- Anchors the threaded rod of a toggle latch, which holds a drone's folding arm up, and lets the rod swing.
- Datum: midway between the two ears that carry it.
- Ears: anodised aluminium, each from 3.3 to 12 mm either side of the middle, reamed to 10 mm in line.
- Rod: stainless M6, passing between the ears, square to the bore, and locked in place with adhesive.
- Pull along the rod: 1,200 N for as long as the latch is shut.
- Swings by up to 190 degrees by hand, unloaded, several times a day.
- Rain and fertiliser; no greasing.
- It must go in from the side, after the ears are finished.
- Four a machine, so 1,600 a year.

A stainless rod screws into this piece, so it is phosphor bronze, in which stainless threads don't seize. When fertiliser gets in, only the ears' anodising insulates the aluminium from it, for nickel is as noble as bronze. The thin nickel coat keeps the fertiliser from dissolving copper, which would pit the aluminium wherever the anodising is worn.

It is a plain turned pin, 9.9 mm across, so it slides in from the side and is held by the rod once that is screwed in. The pressure in the ears is only 1,200 / (2 × 8.7 × 9.9) = 7 MPa. At 29 mm long it stands 2.5 mm out of each ear, with small chamfers to start it.

The M6 thread goes right through the middle and leaves the weakest section there. Half the pull at a 6.2 mm lever, over about 18 mm³, gives some 200 MPa, so the bar must be hard-drawn.

The part in build123d (millimetres):

```python
"""Trunnion."""

from build123d import *

IN = (-1, 0, 0)
PITCH = {3: 0.5, 4: 0.7, 5: 0.8, 6: 1, 8: 1.25, 10: 1.5, 12: 1.75, 16: 2}


def holes(d, depth, along, places, kind="drill"):
    """Rows of a hole table. kind: "drill", "ream" or "tap"; depth: of the full diameter, from the mouth."""
    return [dict(d=d, depth=depth, along=tuple(along), at=tuple(at), kind=kind) for at in places]


LEVER_HALF = 14.5
TRUNNION = [(0, -LEVER_HALF), (4.5, -LEVER_HALF), (4.95, 0.5 - LEVER_HALF), (4.95, LEVER_HALF - 0.5), (4.5, LEVER_HALF), (0, LEVER_HALF)]
TRUNNION_HOLES = holes(6, 12, IN, [(4.95, 0, 0)], "tap")


def drill(table):
    """Cuts the holes of a table; a tapped or reamed hole has its pilot and the drill's point under it."""
    for row in table:
        r, depth = row["d"] / 2, row["depth"]
        core, extra = pilot(row)
        steps = [(r, -1), (r, depth)] + ([(core / 2, depth), (core / 2, depth + extra)] if extra else [])
        tool = Solid.revolve(Face(Wire.make_polygon([(x, 0, z) for x, z in [(0, -1), *steps, (0, depth + extra + 0.3 * core)]])), 360, Axis.Z)
        add(Plane(row["at"], z_dir=row["along"]).location * tool, mode=Mode.SUBTRACT)


def pilot(row):
    """The drill of a hole, and how much deeper it goes than the tap or reamer."""
    if row["kind"] == "tap":
        return round(row["d"] - PITCH[row["d"]], 1), 2 * PITCH[row["d"]]
    return (round(row["d"] - 0.2, 1), 1) if row["kind"] == "ream" else (row["d"], 0)


def turn(profile, mode=Mode.ADD):
    """Revolves (radius, z) corners about z."""
    with BuildSketch(Plane.XZ) as section:
        outline(profile)
    revolve(section.sketch, Axis.Z, mode=mode)


def outline(points, radius=0, mode=Mode.ADD):
    """Adds a polygon, with round corners if a radius is given, to the open sketch."""
    area = sum(a[0] * b[1] - a[1] * b[0] for a, b in zip(points, points[1:] + points[:1]))
    with BuildSketch() as shape:
        Polygon(*(points if area > 0 else points[::-1]), align=None)
        if radius:
            fillet(shape.vertices(), radius)
    add(shape.sketch, mode=mode)


profile = TRUNNION
table = TRUNNION_HOLES

with BuildPart() as piece:
    turn(profile)
    drill(table)

result = piece.part
```
